This is the left half of the frame for a toy bird's drive; x runs forward, y up and z right from the centre of the front face of a motor 25 mm long, 20.1 mm across and 15.1 mm over its upper and lower flats, with a 6.1 mm boss on that face. Axles of 1.5 × 16 mm, centred on z = 0, stand at (7, 8.6), (5, 24.5), (−5.2, 18.1) and (−15.2, 16.7), their gears starting at z = −5 (the last at −1.4), with an idler of 2.8 mm bore at (7, 14.7), z −5 to −1.6; behind the last axle a 7 mm wide push rod (z 2.4 to 4.2), with a 4.4 mm spring inside it, and its 2.2 mm plunger slide 4 mm with up to 6.5 N. The right half's plate starts at z = 7.6, the body brings 2.5 mm spigots at (−27, 10.5) and (5, 2), a 4 mm wide catch of the tail sits at (−48.7, 14), tilted 8 degrees, an upright 3 mm pin of the leg ends at (−23, −8.4), z −7.5, and 100,000 are made yearly.

Everything is laid into this half from the right, so its bosses, ribs and channels stand on one plate and open that way. It is a single ABS moulding: a 1.4 mm plate at z = −7.6, with bosses and ribs in the core.

The motor is wider than the space between the plates, so the plate has a 25.1 × 13.3 mm window for its round side. Ribs hold its front, back and flats. Each axle drops into a blind 1.6 mm hole that ends 1 mm short of the outside, so it can't fall through. The idler needs no axle: it runs on a moulded stub of about 2.5 mm.

Tall ribs behind the last axle carry open channels, two for the push rod and one for the plunger, with 0.15 mm of play a side. Three posts reach across to the right half and take its screws.

The plate ends in a tongue with a slot, which snaps over the tail's catch. Two holes find the body's spigots.

The part in CadQuery (millimetres):

```python
"""Gearbox left. Side frame: x forward, y up, z right; the centre of the motor's front face lies at (21, 47, 0)."""

import math
import cadquery as cq

DRAFT, SLIGHT = 1, 0.6  # degrees: on bosses and ribs, and on pins, seats and guides
PLAY = 0.2  # running clearance of moulded parts
GLUE = 0.1  # play of an axle in its hole
LEAD_IN = 0.4  # chamfer at the mouth of a hole
SCREW_PILOT = 1.6
WING_PEGS = [(-6, 57.5), (26, 49)]
LEG_AT = -2
PIN_UP = 38.6
TAIL_AT, TAIL_RISE = (-40, 62.7), 8
MODULE = 0.5
SPREAD = 0.05
TEETH = {"worm wheel": 24, "pinion": 8, "idler": 16, "beak": 24, "step": 24, "step pinion": 10, "tail": 30}  # 72 : 1 at the beak cam, 216 : 1 at the eccentric
MOTOR_AT = (21, 47)
WORM_PITCH_D = 5
WHEEL_AHEAD = 7
AXLE_D, AXLE_L, AXLE_SEAT, STUB_D = 1.5, 16, 3, 2.6  # the axles lie captive between the halves
AXLE_BOSS, AXLE_LEAD_IN = 3.5, 0.3
SPUR_Z, MIDDLE_Z = (-5, -2), (-1.4, 1.4)  # faces of the two rows of gears
FRAME_IN, FRAME_T = 7.6, 1.4
FRAME = [(-14, 55.5), (-14, 49), (-9, 45), (-6, 38.1), (23, 38.1), (29, 39.5), (32, 55), (31.5, 63), (29.5, 74.4), (23, 74.4), (14, 68.7), (-17, 68.7)]
TONGUE_END, TONGUE_W = 9.9, 9.2  # each plate ends in a tongue that snaps over an ear of the tail shell; ahead of TAIL_AT
FRAME_SCREWS, FRAME_POST, FRAME_SPIGOT = [(-11.5, 51), (19.2, 56.9), (26, 41.5)], 4.2, 2.6
ROD_X = 26
PUSH_Z = (2.4, 4.2)
PUSH_W = 7
PUSH_WINDOW = (12.4, 26.9)
PUSH_GUIDES = (8.5, 19.7)
PLUNGER_Z, PLUNGER_W, PLUNGER_HEAD, PLUNGER_GUIDE, GUIDE_L = (2.5, 4.1), 2.2, 1.5, 29.2, 1.8
RELIEF_SPRING = {"wire": 0.45, "outer": 4.4, "active_coils": 12, "free_length": 20.5, "fitted_length": PUSH_WINDOW[1] - PUSH_WINDOW[0] - PLUNGER_HEAD}
EAR_W = 4
EAR_CATCH = 11.6
EAR_TIP = 13.2
MOTOR_D = 20.1
MOTOR_FLATS = 15.1
MOTOR_L = 25
MOTOR_BOSS = (6.1, 1.6)


def polar(r, degrees, at=(0, 0)):
    return at[0] + r * math.cos(math.radians(degrees)), at[1] + r * math.sin(math.radians(degrees))


def slab(x0, x1, y0, y1, z0, z1):
    return cq.Solid.makeBox(x1 - x0, y1 - y0, z1 - z0, cq.Vector(x0, y0, z0))


def post(at, d, z0, z1, draft=DRAFT):
    """A round boss, pin or hole, d across at z0, that widens toward z1 by the draft."""
    height, start, way = abs(z1 - z0), cq.Vector(*at, z0), cq.Vector(0, 0, z1 - z0)
    if not draft:
        return cq.Solid.makeCylinder(d / 2, height, start, way)
    return cq.Solid.makeCone(d / 2, d / 2 + height * math.tan(math.radians(draft)), height, start, way)


def rib(x0, x1, y0, y1, z0, z1, draft=DRAFT):
    """A square rib or pocket, of that size at z0, that widens toward z1 by the draft."""
    height = abs(z1 - z0)
    e = height * math.tan(math.radians(draft))
    wide_end = cq.Plane(((x0 + x1) / 2, (y0 + y1) / 2, z1), (1, 0, 0), (0, 0, z0 - z1))
    return cq.Workplane(wide_end).rect(abs(x1 - x0) + 2 * e, abs(y1 - y0) + 2 * e).extrude(height, taper=draft).val()


def pilot(at, mouth, floor):
    """A drafted hole for a self-tapping screw."""
    return post(at, SCREW_PILOT + 0.04 - 2 * abs(floor - mouth) * math.tan(math.radians(SLIGHT)), floor, mouth, SLIGHT)


def peg(at, d, tip, root):
    """A peg with draft and a lead-in, d across near its tip."""
    way, r = math.copysign(1, root - tip), d / 2
    return (
        cq.Workplane("XZ", origin=(*at, 0))
        .polyline([(0, tip), (r - 0.3, tip), (r, tip + 0.3 * way), (r + abs(root - tip) * math.tan(math.radians(SLIGHT)), root), (0, root)])
        .close()
        .revolve(360, (0, 0, 0), (0, 1, 0))
        .val()
    )


def lead_in(at, d, mouth, inward, size=LEAD_IN):
    """The chamfer of a hole, d across, that runs from its mouth up (1) or down (-1)."""
    return post(at, d - 0.2, mouth + inward * (size + 0.1), mouth - inward * 0.1, 45)


def centres(a, b):
    return MODULE * (TEETH[a] + TEETH[b]) / 2 + SPREAD


ALONG_TAIL = cq.Location((*TAIL_AT, 0), (0, 0, -TAIL_RISE))  # in the side frame: x forward along the tail's axis, from TAIL_AT
WAYS = {"idler": 90, "step": 212, "tail": 188}  # where each axle lies from the one before
AXLES = {"worm wheel": (MOTOR_AT[0] + WHEEL_AHEAD, MOTOR_AT[1] + (WORM_PITCH_D + MODULE * TEETH["worm wheel"]) / 2 + 2 * SPREAD)}
AXLES["idler"] = polar(centres("pinion", "idler"), WAYS["idler"], AXLES["worm wheel"])
WAYS["beak"] = math.degrees(math.acos((ROD_X - AXLES["idler"][0]) / centres("idler", "beak")))  # the cam stands under the beak rod
AXLES["beak"] = polar(centres("idler", "beak"), WAYS["beak"], AXLES["idler"])
AXLES["step"] = polar(centres("beak", "step"), WAYS["step"], AXLES["beak"])
AXLES["tail"] = polar(centres("step pinion", "tail"), WAYS["tail"], AXLES["step"])
PUSH_LINE = cq.Location((*AXLES["tail"], 0), (0, 0, 180))  # in the side frame: x backward along the fan's link


def motor_ribs():
    """Ribs of one gearbox half that hold the motor's front, back and flats."""
    x, y = MOTOR_AT
    back, flat, root = x - MOTOR_L - 0.15, MOTOR_FLATS / 2 + 0.1, -(FRAME_IN + 0.1)
    return [
        rib(x + 0.1, x + 1.3, y - 5, y + 5, -(MOTOR_BOSS[0] / 2 + 0.1), root, SLIGHT),
        *(rib(back - 1.2, back, y + way * 2.2, y + way * 6, -4, root, SLIGHT) for way in (-1, 1)),
        rib(x - 19, x - 4, y - flat - 1.1, y - flat, -4, root, SLIGHT),
        rib(x - 12, x - 6, y + flat, y + flat + 1.1, -4, root, SLIGHT),
    ]


def link_guides():
    """The left plate has open channels for the push rod's rails and for the plunger; lands on the right plate close them."""
    ribs, cuts = [], []
    for at, wide, (low, high) in [*((at, PUSH_W, PUSH_Z) for at in PUSH_GUIDES), (PLUNGER_GUIDE, PLUNGER_W, PLUNGER_Z)]:
        half, ends, spring = wide / 2 + 0.15, (at - 1, at + GUIDE_L + 1), RELIEF_SPRING["outer"] / 2 + PLAY
        ribs.append(rib(at, at + GUIDE_L, -half - 1.1, half + 1.1, high + 0.05, -FRAME_IN, SLIGHT))
        cuts += [slab(*ends, -half, half, low - 0.15, high + 1), rib(*ends, -half, half, high - 0.4, high + 0.2, 35)]
        if at in PUSH_GUIDES:
            cuts.append(slab(*ends, -spring, spring, (low + high) / 2 - spring, (low + high) / 2 + spring))
    return [shape.moved(PUSH_LINE) for shape in ribs], [shape.moved(PUSH_LINE) for shape in cuts]


faces = {"worm wheel": SPUR_Z[0], "beak": SPUR_Z[0], "step": SPUR_Z[0], "tail": MIDDLE_Z[0]}
window = math.sqrt((MOTOR_D / 2) ** 2 - FRAME_IN ** 2) + 0.05
tongue = [(ALONG_TAIL * cq.Location((TONGUE_END, way * TONGUE_W / 2, 0))).toTuple()[0][:2] for way in (1, -1)]
guides, channels = link_guides()

outline = cq.Sketch().polygon([*FRAME, *tongue, FRAME[0]]).vertices().fillet(2.5)
half = (
    cq.Workplane("XY", origin=(0, 0, -FRAME_IN))
    .placeSketch(outline)
    .extrude(-FRAME_T)
    .pushPoints([(MOTOR_AT[0] - MOTOR_L / 2, MOTOR_AT[1])])
    .rect(MOTOR_L + 0.1, 2 * window)
    .cutBlind(-FRAME_T)
    .pushPoints(WING_PEGS)
    .circle(FRAME_SPIGOT / 2)
    .cutBlind(-FRAME_T)
    .pushPoints([(LEG_AT, PIN_UP - 2)])  # clears the leg's pin
    .circle(2.5)
    .cutBlind(-FRAME_T)
)
ear_slot = (
    cq.Workplane(cq.Plane(ALONG_TAIL))
    .center((EAR_CATCH + EAR_TIP) / 2, 0)
    .rect(EAR_TIP - EAR_CATCH + PLAY, EAR_W + 2 * PLAY)
    .extrude(-10)
)
half = half.cut(ear_slot)
for at in WING_PEGS:
    half = half.cut(lead_in(at, FRAME_SPIGOT, -(FRAME_IN + FRAME_T), 1))
for shape in motor_ribs() + guides:
    half = half.union(shape)
for shape in channels:
    half = half.cut(shape)

for name, face in faces.items():
    half = (
        half.union(post(AXLES[name], AXLE_BOSS, face - PLAY, -FRAME_IN))
        .cut(lead_in(AXLES[name], AXLE_D + GLUE, face - PLAY, -1, AXLE_LEAD_IN))
        .cut(post(AXLES[name], AXLE_D + GLUE, -AXLE_L / 2, face, 0))
    )
    if abs(face) < AXLE_L / 2 - AXLE_SEAT:  # a long boss is eased ahead of the seat
        half = half.cut(post(AXLES[name], AXLE_D + GLUE + 0.02, -(AXLE_L / 2 - AXLE_SEAT), face, SLIGHT))

# the idler's stub, and the posts
half = half.union(post(AXLES["idler"], STUB_D + 1.2, SPUR_Z[0] - PLAY, -FRAME_IN))
half = half.union(peg(AXLES["idler"], STUB_D - 0.06, MIDDLE_Z[0] - 0.4, SPUR_Z[0] - PLAY))
for at in FRAME_SCREWS:
    half = (
        half.union(post(at, FRAME_POST - 0.2, FRAME_IN, -FRAME_IN, SLIGHT))
        .cut(pilot(at, FRAME_IN, 0))
        .cut(post(at, 2, 0, -10, SLIGHT))
    )

result = half
```
